Through the middle of a hollow robot joint runs a 4 mm wiring harness, which must never touch the motor shaft that spins round it at up to 4000 rpm. Measured rearward from the joint's output face, the output flange has a 10.04 mm bore from 5 to 8 mm with a recess in front of it that is 14 mm across at its floor, the shaft has an 11 mm bore from 8.6 to 62.5 mm, a magnet ring with a 10.04 mm bore that shows the output's angle sits at 62.8 to 63.8 mm and must turn with the output, and a plastic guide of about 10.06 mm bore ends in a lip at 65.4 mm. Four joints of this size in each of 60 robots make 240 a year; the harness twists by up to 170 degrees each way.

The piece turns slowly with the output inside a fast shaft, so it is a straight tube held at one end and guided at the other. Outside it is 10 mm, which leaves 0.5 mm to the shaft all round. The bore is 8 mm, so the harness has room to twist, and the wall is 1 mm.

A collar, 13 mm across and 1 mm thick, stops it against the flange's recess and sets its depth when it is glued in. The tube ends at 65.2 mm, 0.2 mm short of the guide's lip, and is 61.2 mm long. The bore's front edge has a 0.8 mm chamfer, because the harness bends over it.

I turn it from 7075: it resists dents at this wall, and it is not magnetic, so it leaves the ring's field alone.

The part in build123d (millimetres):

```python
"""Large cable tube."""

import math
from types import SimpleNamespace
from build123d import *

LEAD_IN = 0.3
LARGE = SimpleNamespace(name="Large", size=20, ratio=160, kind="full-length", od=72, length=70, circle=64, screw=4, bolts=(30, 90, 150, 210, 270, 330), flange=46, flange_t=8, flange_circle=36,
                        nose=2, ring_end=22, spline_end=32, cup=51, stator=56, bore=36, shaft=15, bearing=21, shaft_bore=11, seal=(14, 20), tube=10, tube_bore=8, board="Large", tie=55,
                        rated=49, peak=80, speed=150, watts=200, motor_torque=0.41, brake_torque=0.45, gear_limits=(49, 92))
BRAKE_HOUSING = 18
TUBE_END = 13.2


def outline(corners):
    """A face through corners (x, y, radius); the radius may be left off."""
    points, edges, ends = [Vector(*c[:2]) for c in corners], [], []
    for k, corner in enumerate(corners):
        p, r = points[k], corner[2] if len(corner) > 2 else 0
        a, b = (points[k - 1] - p).normalized(), (points[(k + 1) % len(points)] - p).normalized()
        half = math.radians(a.get_angle(b)) / 2
        ends.append((p + a * (r / math.tan(half)), p + b * (r / math.tan(half))))
        if r:
            edges.append(Edge.make_three_point_arc(ends[-1][0], p + (a + b).normalized() * (r / math.sin(half) - r), ends[-1][1]))
    edges += [Edge.make_line(ends[k - 1][1], ends[k][0]) for k in range(len(ends)) if (ends[k - 1][1] - ends[k][0]).length > 1e-6]
    face = Face(Wire(edges))
    return face if face.normal_at().Z > 0 else -face


def turned(profile, plane=Plane.XY):
    """A solid of revolution about the plane's normal, through corners (radius, height)."""
    return plane * Solid.revolve(Plane.XZ * outline(profile), 360, Axis.Z)


def split_z(m):
    return m.length - BRAKE_HOUSING


def cable_tube_profile(m):
    c, r, z0, z1, bore = LEAD_IN, m.tube / 2, m.flange_t - 4, split_z(m) + TUBE_END, m.tube_bore / 2
    return [(r + 1.5, z0), (r + 1.5, z0 + 1), (r, z0 + 1), (r, z1 - c), (r - c, z1)], [(bore, z1), (bore, z0 + 0.8), (bore + 0.8, z0)]


m = LARGE

with BuildPart() as part:
    add(turned(sum(cable_tube_profile(m), [])))

result = part.part
```
